Beside the work table of a welding machine, two monitors hang on a steel bracket from one upright; 200 uprights are needed each year. Heights are from the top of the foot it stands on. The foot is 90 mm square and takes four M8 screws from below on a 30 mm square. The bracket's side plate is 130 mm high, centred at 226 mm, and is held by four M6 screws, 30 mm apart across and 80 mm in height. Users who stand want it up to 150 mm higher. Monitors and bracket weigh about 7 kg, some 170 mm to one side, and someone may push the upper monitor with 100 N at 580 mm height.

The bracket has to slide and lock at any height, so I use standard 60 x 60 mm T-slot profile in 6063. It has two 8 mm slots on each side, 30 mm apart. That matches the bracket's screws, and two rows of slot nuts stop it twisting.

The post is 488 mm long. The bracket's upper edge is at 291 mm, so it can rise 197 mm before it reaches the top.

The profile's four cores lie on the foot's 30 mm square, and I tap them M8, 20 mm deep, at the lower end only. With the bracket 150 mm higher, the push gives 100 x 0.73 = 73 N m and the weight adds 12. That is about 1400 N on each of two screws, or 39 MPa in M8. Otherwise the post is one saw cut.

CAD program (build123d, mm):

```python
"""Screen post."""

from functools import cache
from build123d import *

TAP_DRILL = {3: 2.5, 4: 3.3, 5: 4.2, 6: 5, 8: 6.8}
DOWN = (0, 0, -1)
LEFT = (-1, 0, 0)
RIGHT = (1, 0, 0)
AFT = (0, 1, 0)
CUT = Mode.SUBTRACT
TABLE_Z = 730
POST = 60
POST_TOP = 1238
POST_FOOT_T = 20
LOW = (Align.CENTER, Align.CENTER, Align.MIN)


def both(size, about=0):
    return (about - size, about + size)


def frame(origin, x, z):
    return Plane(origin, x_dir=x, z_dir=z).location


def on(way, xs, ys, zs):
    """Places on a face that looks along way; each coordinate is one number or several."""
    many = lambda v: v if hasattr(v, "__iter__") else (v,)
    across = AFT if way in (LEFT, RIGHT) else RIGHT
    return [frame((x, y, z), across, way) for x in many(xs) for y in many(ys) for z in many(zs)]


def lifted(places, by):
    return [p * Pos(0, 0, by) for p in places]


def rod(d, z, places=(Location(),), mode=Mode.ADD):
    with Locations(*lifted(places, min(z))):
        Cylinder(d / 2, abs(z[1] - z[0]), align=LOW, mode=mode)


def outline(points, plane=Plane.XY):
    """A face inside corners (x, y) or (x, y, radius)."""
    face = Face(Wire.make_polygon([p[:2] for p in points]))
    for x, y, r in (p for p in points if len(p) == 3):
        face = face.fillet_2d(r, [face.vertices().sort_by_distance((x, y, 0))[0]])
    return plane * (face if face.normal_at().Z > 0 else -face)


def mirrored(half):
    """The corners of a section that is symmetric about x = 0, from those of its right half."""
    return [*half, *[(-p[0], *p[1:]) for p in reversed(half)]]


def drilled(places, d, depth):
    rod(d, (-depth, 0), places, CUT)


def cores(size, z, way):
    return on(way, both(size / 4), both(size / 4), z)


def slotted_section(size):
    """A square profile with two 8 mm T-slots a side and four cores for M8."""
    edge, core = size / 2, size / 4
    slot = [(4, 0), (4, -2.5), (7, -2.5), (7, -5), (3.5, -8.5)]
    with BuildSketch() as section:
        RectangleRounded(size, size, 2)
        add([Rot(0, 0, a) * Pos(x, edge) * outline(mirrored(slot)) for a in range(0, 360, 90) for x in both(core)], mode=CUT)
        for a in (0, 90):
            RectangleRounded(size - 22, 2 * core - 14, 2, rotation=a, mode=CUT)
            RectangleRounded(size - 6, 2 * core - 20, 2, rotation=a, mode=CUT)
        with GridLocations(2 * core, 2 * core, 2, 2):
            Circle(TAP_DRILL[8] / 2, mode=CUT)
    return section.sketch


@cache
def make_screen_post():
    with BuildPart() as post:
        extrude(slotted_section(POST), POST_TOP - TABLE_Z - POST_FOOT_T)
        drilled(cores(POST, 0, DOWN), 8, 20)
    return post.part


result = make_screen_post()
```
